A small thruster's rotor hangs on one shaft, running wet in salt water. Distances are from the front bearing's front face.

- Two ball bearings of 4 mm bore; the rear one's outer face is 31.5 mm behind. The front inner ring is 5.2 mm across, and its shield begins at 5.4 mm.
- The rotor cap has a 3.97 mm bore from 1 to 6.5 mm ahead, and is pressed on.
- Behind the rear bearing come a 0.3 mm shim and a DIN 6799 clip for a 3.2 mm groove, 0.6 mm thick. End play is 0.05 to 0.3 mm.
- Thrust is 33 N either way. The cap drives the propeller directly, so no torque passes here.
- A knock of 25 N along the axis, 30.5 mm out on a blade, must not bend it.

6,000 are needed a year.

Thrust both ways and an off-centre knock are the whole load, so a plain pin with one collar will do. It is 316 stainless for salt water. The collar is upset from wire, which saves turning a thicker bar down over the full 40 mm. The ends and grooves are then turned, and the pin is ground to 3.99 mm to slide through both bearings and press into the cap.

The collar is 5.2 mm across and 1 mm long. It stops the cap in front and bears on the inner ring behind without touching the shield. A 0.1 mm relief on each side lets both parts seat square.

The knock gives 25 × 30.5 = 763 N mm. At the 3.8 mm relief that is 142 MPa, against a yield of about 205 MPa. The distance from collar to groove sets the end play at 0.15 mm.

The part in FreeCAD (millimetres):

```python
"""Shaft. Its front end is z = 0. The collar ends the press into the cap and bears on the front bearing. It carries no torque, so it goes in at any angle."""

import FreeCAD as App
import Part
from FreeCAD import Vector

hub_end_wall = 2.5
motor_length = 38
shaft_d = 4
lead_in = 0.3
cap_plate = 4.5
boss_height = 1
shim_thickness = 0.3
end_play = 0.15  # 0.05 to 0.3, given by the shaft's length from collar to groove
clip_thickness = 0.6
groove_d = 3.2
groove_width = 0.65
journal_d = shaft_d - 0.01  # g6: it slides through both bearings
shaft_length = 40
shaft_end_d = 3.6
collar_d, collar_length = 5.2, 1
shaft_relief_depth = 0.1
relief_width = 0.6
cap_at = hub_end_wall
ring_at = cap_at + cap_plate
collar_at = ring_at + boss_height
mount_at = cap_at + motor_length
clip_at = mount_at + shim_thickness + end_play
groove_at = clip_at + clip_thickness - groove_width


def section(*points):
    """Half section (radius, z) of a round piece, for revolving."""
    corners = [Vector(x, 0, z) for x, z in points]
    return Part.Face(Part.makePolygon(corners + corners[:1]))


r, end_r, collar_z = journal_d / 2, shaft_end_d / 2, cap_at - collar_at
# a relief on each side of the collar, and the clip's groove
relief_r = shaft_d / 2 - shaft_relief_depth
groove_r, groove_z = groove_d / 2, cap_at - groove_at
collar_end = collar_z - collar_length
profile = section(
    (0, 0), (end_r, 0), (r, -lead_in),
    (r, collar_z + relief_width), (relief_r, collar_z + relief_width), (relief_r, collar_z),
    (collar_d / 2, collar_z), (collar_d / 2, collar_end),
    (relief_r, collar_end), (relief_r, collar_end - relief_width), (r, collar_end - relief_width),
    (r, groove_z), (groove_r, groove_z), (groove_r, groove_z - groove_width), (r, groove_z - groove_width),
    (r, lead_in - shaft_length), (end_r, -shaft_length), (0, -shaft_length),
)

result = profile.revolve(Vector(0, 0, 0), Vector(0, 0, 1), 360)
Part.show(result)
```
